Each end of a robot's table axis needs a closure that keeps dropped screws in the bed, holds the end of a sheet cover and stops a runaway table. From the bed's end and floor as datum, the cover is 1.5 mm sheet, 100 mm wide outside with its top 56 mm up, starts 12.2 mm in and is fixed by an M3 screw in each side, 17 mm in and 47 mm up; the bed's floor is 10 mm thick, with M4 threads 19 mm in and 25 mm either side of the middle. Over its last 30 mm the bed is 100.4 mm wide between its walls, which stand 25 mm high. The table's saddle ends its travel 46 mm in, against a rubber buffer 20 mm tall with an M6 × 18 stud, 35 mm up, and hits it with a peak of about 540 N; the yearly need is 600.

Saddle and buffer leave 26 mm of depth, and the stud needs most of it: its blind hole ends 3 mm short of the outer face. So this is a solid block, milled from 6061-T6.

The outer 12 mm has the cover's full outline, 100 by 56, with a 10 mm round on the top edge. Behind it a tongue, 14 long and 96.4 wide, goes inside the cover. That is 0.3 of play a side, for the sheet's bends and the powder on both. The M3 threads are in the tongue's sides.

The blow tips the block about its outer foot: 540 × 35 = 19 N m. With the screws 19 in, each M4 takes about 500 N. Their heads are sunk 11 deep from the tongue's top, so an M4 × 50 reaches 8 mm into the floor and the cover hides it. The block is tumbled and powder coated.

The part in build123d (millimetres):

```python
"""Strip cap."""

import math
from functools import cache
from build123d import *

PITCH = {3: 0.5, 4: 0.7, 5: 0.8, 6: 1.0, 8: 1.25}
CLEAR = {3: 3.4, 4: 4.5, 5: 5.5, 6: 6.6, 8: 9.0}
CBORE = {3: 6.5, 4: 8.0, 5: 10.0, 6: 11.0, 8: 14.0}
UP = (0, 0, 0)
FRONT = (90, 0, 0)
BACK = (-90, 0, 0)
RIGHT = (0, 90, 0)


def pair(half, middle=0):
    return middle - half, middle + half


def facing(way, xs, ys, zs):
    """A grid of places whose z axis points out of the face."""
    xs, ys, zs = (v if isinstance(v, tuple) else (v,) for v in (xs, ys, zs))
    return [Location((x, y, z), way) for x in xs for y in ys for z in zs]


def deeper(places, depth):
    return [at * Pos(0, 0, -depth) for at in places]


SKIN = 1.5
Y_BUFFER = (20, 20, 6, 18)
BLOCK_20 = (77.5, 50.5, 44, 30, 4.6, (36, 32), 5, 6)
Y_SADDLE_Z = BLOCK_20[3]
Y_SADDLE_T = 10
STRIP_W = 100
STRIP_Z = 56
CAP_R, CAP_ROUND, CAP_TONGUE = 12, 10, 14
CAP_PLAY = 0.3  # on each side of the tongue, for the strip's bends and the powder on both
CAP_TOP = STRIP_Z - 2 * SKIN
CAP_HOLES, CAP_SINK = facing(UP, CAP_R + CAP_TONGUE / 2, pair(25), CAP_TOP), 11
CAP_BUFFER = facing(RIGHT, CAP_R + CAP_TONGUE, 0, Y_SADDLE_Z + Y_SADDLE_T / 2)  # the saddle meets it end on
STRIP_HOLES = [*facing(FRONT, CAP_R + 5, -STRIP_W / 2, 47), *facing(BACK, CAP_R + 5, STRIP_W / 2, 47)]


def block(x, y, z, mode=Mode.ADD):
    """A box between limits."""
    with Locations([(sum(x) / 2, sum(y) / 2, sum(z) / 2)]):
        Box(abs(x[1] - x[0]), abs(y[1] - y[0]), abs(z[1] - z[0]), mode=mode)


def turned(profile, places=(Pos(),), mode=Mode.ADD):
    """A profile of (diameter, z) revolved about the z axis of each place."""
    section = Face(Wire.make_polygon([(d / 2, 0, z) for d, z in profile]))
    with Locations(*places):
        add(Solid.revolve(section, 360, Axis.Z), mode=mode)


def tap(places, m, depth, through=False):
    """A metric thread; a blind one has its tap drill and the drill's point under it."""
    core, drilled = m - PITCH[m], depth + 2 * PITCH[m]
    blind = [(core, -depth), (core, -drilled), (0, -drilled - 0.3 * core)]
    turned([(0, 0), (m, 0), (m, -depth), *([(0, -depth)] if through else blind)], places, Mode.SUBTRACT)


def counterbore(places, m, depth, sink=None):
    sink = sink or m + 0.5
    turned([(0, 0), (CBORE[m], 0), (CBORE[m], -sink), (CLEAR[m], -sink), (CLEAR[m], -depth), (0, -depth)], places, Mode.SUBTRACT)


def round_edge(a, b, inward, top, radius):
    """Takes a quarter round off the edge from a to b; inward and top are the ways from the edge into the piece's two faces."""
    a, inward, top = Vector(a), Vector(inward), Vector(top)
    middle = a + (inward + top) * radius * (1 - math.sqrt(0.5))
    rim = [a + inward * radius, a + inward * radius - top, a - inward - top, a + top * radius - inward, a + top * radius]
    wire = Wire([*(Edge.make_line(p, q) for p, q in zip(rim, rim[1:])), Edge.make_three_point_arc(rim[-1], middle, rim[0])])
    add(Solid.extrude(Face(wire), Vector(b) - a), mode=Mode.SUBTRACT)


@cache
def make_strip_cap():
    with BuildPart() as cap:
        block((0, CAP_R), pair(STRIP_W / 2), (0, STRIP_Z))
        round_edge((0, -STRIP_W, STRIP_Z), (0, STRIP_W, STRIP_Z), (0, 0, -1), (1, 0, 0), CAP_ROUND)
        block((CAP_R, CAP_R + CAP_TONGUE), pair(STRIP_W / 2 - SKIN - CAP_PLAY), (0, CAP_TOP))
        counterbore(CAP_HOLES, 4, CAP_TOP, CAP_SINK)
        tap(deeper(STRIP_HOLES, SKIN + CAP_PLAY), 3, 8)
        tap(CAP_BUFFER, Y_BUFFER[2], Y_BUFFER[3] + 1.5)
    return cap.part


result = make_strip_cap()
```
